- Carries a flat run-down resistor low on the right of an electronics case and closes the window through which its screws are reached. The resistor must stay put when the side panel comes off.
- Datum: x from the case's centreline, y back from its front, z up from the bench.
- Side panel: inner face x = 96.8; window 75 x 10 mm centred on y = 76, z = 27.5; M3 screws come through it at y = 33 and 119, z = 27.5. Its air slots lie above z = 41, before y = 25.1 and behind y = 133.9.
- Floor: top face z = 15.2; M3 screws come up at x = 85, y = 33 and 119. A 4.2 mm standoff stands at x = 76, y = 101.
- Resistor: 74 x 16 x 7 mm, on the inner side, M3 holes at y = 43 and 109, z = 27.5.
- Heat: 10 W at most, with the fan stopped.
- Room air, 0 to 40 °C, IP20. 1,500 pieces a year.

Two faces are needed, one against the side panel and one on the floor, so the strip is an angle of 1.2 mm steel, laser-cut, folded once and powder coated. The floor face keeps the resistor and its leads in place when the side panel is removed.

- **Upright:** it ends at z = 38. The 16 mm resistor lies flat between the bend and this edge, and the air slots above stay open by 3 mm. Flat contact lets its 10 W spread into the strip, side panel and floor.
- **Length:** 96 mm covers the window by 10.5 mm at each end. The side screws sit in these ends, beyond the resistor.
- **Foot:** it reaches 17 mm inward and stops 1.7 mm short of the standoff.
- **Threads:** the four M3 threads for side and floor are in extruded collars. With the sheet they are 2.3 mm long, 4.6 turns; plain sheet would give 2.4.
- **Resistor holes:** plain, 3.4 mm, for screws with nuts.

The part in build123d (millimetres):

```python
"""Side strip. Closes the right side's window and carries the run-down resistor."""

from build123d import *

T, R = 1.2, 1.2  # sheet, inside bend radius
HALF = 98
FLOOR = 14
INNER = HALF - T
DECK = FLOOR + T
COLLAR = 1.1
CLEAR3 = 3.4
STRIP_Y = 76
STRIP_Z = 27.5
STRIP_L, STRIP_TOP, STRIP_FOOT = 96, 38, 17
STRIP_SCREWS, COAST_SCREWS = ([(STRIP_Y + s * d, STRIP_Z) for s in (-1, 1)] for d in (43, 33))
STRIP_FEET = [(85, y) for y, _ in STRIP_SCREWS]
DOWN = (Align.CENTER, Align.CENTER, Align.MAX)
CUT = Mode.SUBTRACT


def side(s, y, z, x=HALF):
    return Pos(s * x, y, z) * Rot(0, 0, 90 * s) * Rot(90, 0, 0)


def under(x, y, z=FLOOR):
    return Pos(x, y, z) * Rot(180, 0, 0)


def folded(*corners, t=T, r=R):
    """Section of a bent sheet, from the corners of its middle line."""
    with BuildSketch() as section:
        with BuildLine():
            FilletPolyline(*corners, radius=r + t / 2)
        trace(line_width=t)
    return section.sketch


def holes(places, d, depth=T):
    with Locations(*places):
        Cylinder(d / 2, 2 * depth, mode=CUT)


def collars(places, d=3):
    """Extruded and tapped holes, nearly as long as a nut; the collar stands behind the sheet."""
    with Locations(*places):
        Cylinder((d + T) / 2, T + COLLAR, align=DOWN)
    holes(places, d, T + COLLAR)


with BuildPart() as strip:
    with BuildSketch(Plane.XZ.offset(-STRIP_Y)):
        add(folded((INNER - T / 2, STRIP_TOP), (INNER - T / 2, DECK + T / 2), (INNER - STRIP_FOOT, DECK + T / 2)))
    extrude(amount=STRIP_L / 2, both=True)
    holes([side(1, *p, INNER) for p in COAST_SCREWS], CLEAR3)
    collars([side(1, *p, INNER) for p in STRIP_SCREWS] + [under(*p, DECK) for p in STRIP_FEET])

result = strip.part
```
